Design the piece that a thumb pushes to open a drone's hatch latch. It sits on top of the latch housing and moves the bolt inside.

Interfaces, with y = 0 at the hatch seam, minus y away from the hatch, and z up:
- The housing's top face is z = 2. It is 32 mm wide and runs from y = -30 to -0.5.
- A slot in that face, 6.6 mm wide, runs from y = -15.5 to -7. Its front end is the stop for the latched position.
- The bolt below has a through slot of 6.2 x 4.2 mm (4.2 along y), centred at y = -9, z -4.1 to 0.1. The grip is joined to it there.

Needs:
- 4.2 mm of travel toward minus y, pushed with up to 20 N by a gloved thumb.
- The housing's slot stays covered at both ends of the travel, to keep dust out.
- Nothing reaches over the seam.
- Yearly need: 800.

Two sizes follow from the slots. The neck is 6 x 4 mm: 0.1 mm a side for glue in the bolt, and 0.3 mm a side of running room in the housing. At rest its front face lies at y = -7 against the slot's end, so it is also the stop.

The plate on top is 16 x 14 mm, from y = -16 to -2. Pushed back 4.2 mm it spans -20.2 to -6.2, so it covers the slot in both positions and stays behind the seam. It runs 0.3 mm above the housing and is 1.5 mm thick. Three cross ribs, 1 mm high and 4 mm apart, give a glove its hold.

The worst bending is in the neck where it enters the bolt. With 20 N at the rib tops, 4.7 mm higher, the stress is 94 N mm / 16 mm³ = 6 MPa, far below what PA12 carries. Printing makes plate, ribs and neck as one piece without a tool.

The model, in build123d:

```python
"""Latch grip."""

from build123d import *

LATCH_Z = (-6, 2)
BOLT_Z = (-4.1, 0.1)
GRIP_Y = -9


def block(xs, ys, zs, mode=Mode.ADD, at=Location()):
    """A box between two values on each axis."""
    with Locations(at * Pos(sum(xs) / 2, sum(ys) / 2, sum(zs) / 2)):
        Box(*(abs(b - a) for a, b in (xs, ys, zs)), mode=mode)


def outline(points, radius=0, plane=Plane.XY):
    """A sketch of a polygon with rounded corners."""
    turning = sum(a[0] * b[1] - a[1] * b[0] for a, b in zip(points, [*points[1:], points[0]]))
    with BuildSketch(plane) as sketch:
        Polygon(*(points if turning > 0 else points[::-1]), align=None)
        if radius:
            fillet(sketch.vertices(), radius)
    return sketch.sketch


def corners(xs, ys):
    return [(xs[0], ys[0]), (xs[1], ys[0]), (xs[1], ys[1]), (xs[0], ys[1])]


def about(middle, size):
    return middle - size / 2, middle + size / 2


with BuildPart() as grip:
    extrude(outline(corners(about(0, 16), about(GRIP_Y, 14)), 3, Plane.XY.offset(LATCH_Z[1] + 0.3)), 1.5)
    for step in (-4, 0, 4):
        block(about(0, 11), about(GRIP_Y + step, 1.5), (3.8, 4.8))
    block(about(0, 6), about(GRIP_Y, 4), (BOLT_Z[0] + 0.3, 3))

result = grip.part
```
